Gas line from a valve manifold to a union behind a vacuum chamber. The datum is the mouth of the manifold's fitting; x runs toward the chamber and y rearward, all on one level.

- Both ends enter 1/4 inch compression fittings, 8 mm deep. The union's mouth is at x = 58, y = 211 and faces back toward the manifold's side.
- The nuts reach 5.7 mm out of each mouth and must slide back along straight tube.
- The chamber's side is at x = 36.5 and its back at y = 185.2. The line must go round this corner without touching.
- The line is fitted to the manifold first. It then passes sideways, nuts included, through a cabinet slot 22 mm high, from y = -11 to y = 222.
- Oxygen and argon at 0.7 bar; nitrogen at up to 5 bar through a 1 mm orifice upstream.
- 150 a year.

The slot decides the shape. It is only 22 mm high, so the whole line must lie flat in one plane. Two right-angle bends in that plane, turned opposite ways, lead from the manifold, along the chamber's side and in behind its back.

I bend it from a single length of 1/4 inch 316 tube, about 274 mm along its centre line. That leaves no joint between the two fittings, and the tube can be cleaned for oxygen.

The long run lies at x = 28, which leaves 5.3 mm to the chamber's side. With a 12.7 mm bend radius, 15.3 mm of straight tube remain outside the manifold's fitting and 17.3 mm outside the union. Both nuts can therefore run back by more than 9 mm.

The 4.55 mm bore has 16.3 mm², some 20 times the area of the 1 mm orifice, so the tube does not slow the nitrogen.

CAD program (build123d, mm):

```python
"""Outlet tube. The mouth of the manifold's fitting, the brief's datum, lies at (156, 246, 4) here; x runs away from the chamber and y forward, both opposite to the brief's."""

from build123d import *

BAY_W = 356
AXIS_X, AXIS_Z = BAY_W / 2, 232
TUBE, TUBE_BORE, TUBE_BEND = 6.35, 4.55, 12.7
SOCKET = 8
LONG_CONNECTOR_L = 26  # from the manifold's face to the mouth of its fitting
UNION_X, UNION_Y, UNION_L = 85, 35, 26  # the union lies behind the chamber, where two spanners reach it from the rear
OUTLET_RUN_X = 128
FITTING_Z = 236
MANIFOLD_X = 360
MANIFOLD_Y = 218
VALVE_Y = 28
FEED_LEVEL, OUTLET_Y = FITTING_Z - AXIS_Z, MANIFOLD_Y + VALVE_Y
OUTLET_PATH = [(x, y, FEED_LEVEL) for x, y in (
    (MANIFOLD_X - LONG_CONNECTOR_L + SOCKET - AXIS_X, OUTLET_Y), (OUTLET_RUN_X, OUTLET_Y), (OUTLET_RUN_X, UNION_Y), (UNION_X + UNION_L / 2 - SOCKET, UNION_Y))]
ORIGIN = [(0, 0)]


def circles(d, spots=ORIGIN):
    with BuildSketch(mode=Mode.PRIVATE) as sketch:
        with Locations(*spots):
            Circle(d / 2)
    return sketch.sketch


def tube_along(path):
    start = Plane(path @ 0, z_dir=path % 0)
    sweep(start * (circles(TUBE) - circles(TUBE_BORE)), path)


corners = OUTLET_PATH

with BuildPart() as tube:
    with BuildLine(mode=Mode.PRIVATE) as path:
        FilletPolyline(*corners, radius=TUBE_BEND)
    tube_along(path.wire())

result = tube.part
```
